Ten a year: a mount for a robotic thumb's drive. The gear's axis is z, and its mounting face is z 0. The gear is 20 mm across and stands above, with a 10 mm pilot below and three M1.6 screws on 7.5 mm radius. A 16 mm stepper hangs below z 11, its axis 20.5 mm away at 121° from x, with a 6 mm pilot and two M1.6 screws on 5.5 mm radius. It must shift 0.3 mm each way to tension a belt; the pulleys start at z 13.8.

The frame's face is x -20.7, with M2 screws at y -1.5 and 6.5, z 8. Under them the frame has a shelf, with its top at z 3 and its front at x -10.2; it is open beyond y 9, where the stepper hangs. At z -17.3 hangs a bearing foot, held by an M2.5 screw at (3, 13.7) and 2 mm dowels 3.2 mm either side in x. A pinch loads its bearing, on the gear's axis at z -19.5, with 50 N along x. The thumb's hub, 18 mm across, turns between z -17 and -3.5, and its arm, 12 mm wide, passes the gear 10.4 mm from the axis and swings between -56° and 4° from x.

Gear and foot bearing must share one axis, so I mill the whole mount from one block of 7075. The gear's pilot hole and the foot's dowel holes are open from below and can be cut in one set-up.

The gear stands on a 3 mm ring of 10 mm radius, which clears the arm by 0.4 mm and the frame's shelf by 0.2 mm. The screw heads are sunk 1.5 mm into its underside, because the hub turns only 0.5 mm below.

A post, 10.4 × 6 mm, runs down to the foot. Its near side is 10.7 mm from the axis, 1.7 mm outside the hub. With 50 N acting 16.5 mm below the ring, it bends at about 11 MPa. The load passes 13.7 mm beside the post, so it also twists it with 0.69 N m, which is about 8 MPa of shear. 7075 bears both easily.

A bridge joins the post to the stepper and the frame. The stepper hangs in a pocket under a 1.6 mm web, and pocket, pilot hole and screw holes are all stretched by 0.6 mm along the belt, which gives the 0.3 mm each way. The block on the frame's face is 7.5 mm thick, for M2 threads 5 mm deep.

The model, in CadQuery:

```python
"""Thumb seat. Carries the strain wave gear on its ring, the stepper under its bridge, and the foot on its post."""

import math
from math import asin, atan2, degrees, dist
import cadquery as cq


def sin(a):
    return math.sin(math.radians(a))


def cos(a):
    return math.cos(math.radians(a))


PIN_FAST = 2.02
CLEAR = {1.6: 1.8, 2: 2.2, 2.5: 2.7, 3: 3.2, 4: 4.2, 5: 5.2}
COUNTERBORE = {1.6: 3.3, 2: 4.2, 3: 6.2, 4: 7.3}
LEAD_IN = 0.3
PALM_Z = 100
DECK_X = -9.7
MOTOR_D = 16
THUMB_X = 11
THUMB_Y = -19
THUMB_Z = 97
UNIT_D = 20
UNIT_PILOT = 10
UNIT_SCREW_R = 7.5
UNIT_SCREWS = (180, 300, 60)
BELT_C = 20.5
BELT_WAY = 121
STEPPER_AT = (BELT_C * cos(BELT_WAY), BELT_C * sin(BELT_WAY))
STEPPER_Z = 11
STEPPER_PILOT = 6
STEPPER_SCREW_R = 5.5
TENSION = 0.6
RING_T, RING_SINK, SEAT_TOP, SEAT_SCREWS = 3, 1.5, 12.6, [(-20.5, 5), (-12.5, 5)]  # the screws on the frame
POST_AT, POST_HALF, POST_R = (3, 13.7), 2.2, 3
DOWEL_HALF = 3.2
DOWEL_L = 6
DOWEL_OUT = 2.7
FOOT_TOP = -17.3


def front(x):
    """A sketch in y and z; it extrudes toward +x."""
    return cq.Workplane("YZ", origin=(x, 0, 0))


def level(z):
    return cq.Workplane("XY", origin=(0, 0, z))


def way(p, q):
    return degrees(atan2(q[1] - p[1], q[0] - p[0]))


def step(p, heading, length):
    return p[0] + length * cos(heading), p[1] + length * sin(heading)


def tangent(a, b):
    """Heading of the line from circle a to circle b (u, v, radius), with a positive radius on its left."""
    return way(a, b) + degrees(asin(round((a[2] - b[2]) / dist(a[:2], b[:2]), 12)))


def outline(z, circles):
    """The outline round circles, anticlockwise, at height z."""
    arcs = []
    for before, c, after in zip(circles[-1:] + circles, circles, circles[1:] + circles[:1]):
        come, go = tangent(before, c), tangent(c, after)
        turn = (go - come) % 360
        arcs.append([step(c, come + f * turn - 90, c[2]) for f in (0, 0.5, 1)])
    start, middle, end = arcs[0]
    path = level(z).moveTo(*start).threePointArc(middle, end)
    for start, middle, end in arcs[1:]:
        path = path.lineTo(*start).threePointArc(middle, end)
    return path.close()


BASE_THREAD = 5


def on_circle(r, *angles):
    return [step((0, 0), a, r) for a in angles]


SEAT_UNDER, SEAT_BACK = PALM_Z - THUMB_Z, DECK_X - THUMB_X
STEPPER_SCREWS = [step(STEPPER_AT, BELT_WAY + s * 90, STEPPER_SCREW_R) for s in (-1, 1)]
SEAT_HOLES = [(y - THUMB_Y, z + SEAT_UNDER) for y, z in SEAT_SCREWS]
POST_THREAD = 7.5
DOWELS = [(POST_AT[0] + s * DOWEL_HALF, POST_AT[1]) for s in (-1, 1)]
POST_CIRCLES = [(POST_AT[0] + s * POST_HALF, POST_AT[1], POST_R) for s in (-1, 1)]
RING_CIRCLES = [(0, 0, UNIT_D / 2), *POST_CIRCLES[::-1]]

# ring and post
ring = outline(-RING_T, RING_CIRCLES).extrude(RING_T)
post = (
    level(FOOT_TOP)
    .center(*POST_AT)
    .slot2D(2 * (POST_HALF + POST_R), 2 * POST_R)
    .extrude(SEAT_TOP - FOOT_TOP)
)

# bridge over the stepper, and the web that joins it to the ring
(x, y), r, face = STEPPER_AT, MOTOR_D / 2 + 2, SEAT_BACK + 7.5
bridge_circles = [(x, y, r), POST_CIRCLES[1]]
back = (
    level(SEAT_UNDER)
    .moveTo(SEAT_BACK, -5)
    .lineTo(face - 1, -5)
    .tangentArcPoint((face, -4), relative=False)
    .lineTo(face, y - r - 2)
    .tangentArcPoint((face + 2, y - r), relative=False)
    .lineTo(x, y - r)
    .lineTo(x, y)
    .lineTo(SEAT_BACK, y)
    .close()
    .extrude(SEAT_TOP - SEAT_UNDER)
)
unit_room = level(0).circle(UNIT_D / 2 + 0.3).extrude(SEAT_TOP)
bridge = outline(SEAT_UNDER, bridge_circles).extrude(SEAT_TOP - SEAT_UNDER).union(back).cut(unit_room)
web = (
    outline(0, bridge_circles)
    .extrude(SEAT_UNDER)
    .intersect(outline(0, RING_CIRCLES).extrude(SEAT_UNDER))
    .cut(unit_room)
)

seat = ring.union(post).union(bridge).union(web)

# stepper
seat = seat.cut(
    level(FOOT_TOP)
    .center(*STEPPER_AT)
    .slot2D(TENSION + MOTOR_D + 0.3, MOTOR_D + 0.3, BELT_WAY)
    .extrude(STEPPER_Z - FOOT_TOP)
)
# slots, to tighten the belt
seat = seat.cut(
    level(STEPPER_Z)
    .center(*STEPPER_AT)
    .slot2D(TENSION + STEPPER_PILOT + 0.1, STEPPER_PILOT + 0.1, BELT_WAY)
    .extrude(SEAT_TOP - STEPPER_Z)
)
seat = seat.cut(
    level(STEPPER_Z)
    .pushPoints(STEPPER_SCREWS)
    .slot2D(TENSION + CLEAR[1.6], CLEAR[1.6], BELT_WAY)
    .extrude(SEAT_TOP - STEPPER_Z)
)

# strain wave gear: pilot with its lead-in, and counterbored screws
unit_screws = on_circle(UNIT_SCREW_R, *UNIT_SCREWS)
seat = (
    seat.cut(level(-RING_T).circle(UNIT_PILOT / 2 + 0.015).extrude(RING_T))
    .edges(cq.selectors.BoxSelector((-6, -6, -1), (6, 6, 1), boundingbox=True))
    .chamfer(LEAD_IN)
)
seat = seat.cut(level(-RING_T).pushPoints(unit_screws).circle(CLEAR[1.6] / 2).extrude(RING_T))
seat = seat.cut(level(-RING_T).pushPoints(unit_screws).circle(COUNTERBORE[1.6] / 2).extrude(RING_SINK))

# foot screw and dowels
seat = seat.cut(level(FOOT_TOP).center(*POST_AT).circle(2.5 / 2).extrude(POST_THREAD))
seat = seat.cut(level(FOOT_TOP).pushPoints(DOWELS).circle(PIN_FAST / 2).extrude(DOWEL_L - DOWEL_OUT + 1))

# screws from the frame
seat = seat.cut(front(SEAT_BACK).pushPoints(SEAT_HOLES).circle(2 / 2).extrude(BASE_THREAD))

result = seat
```
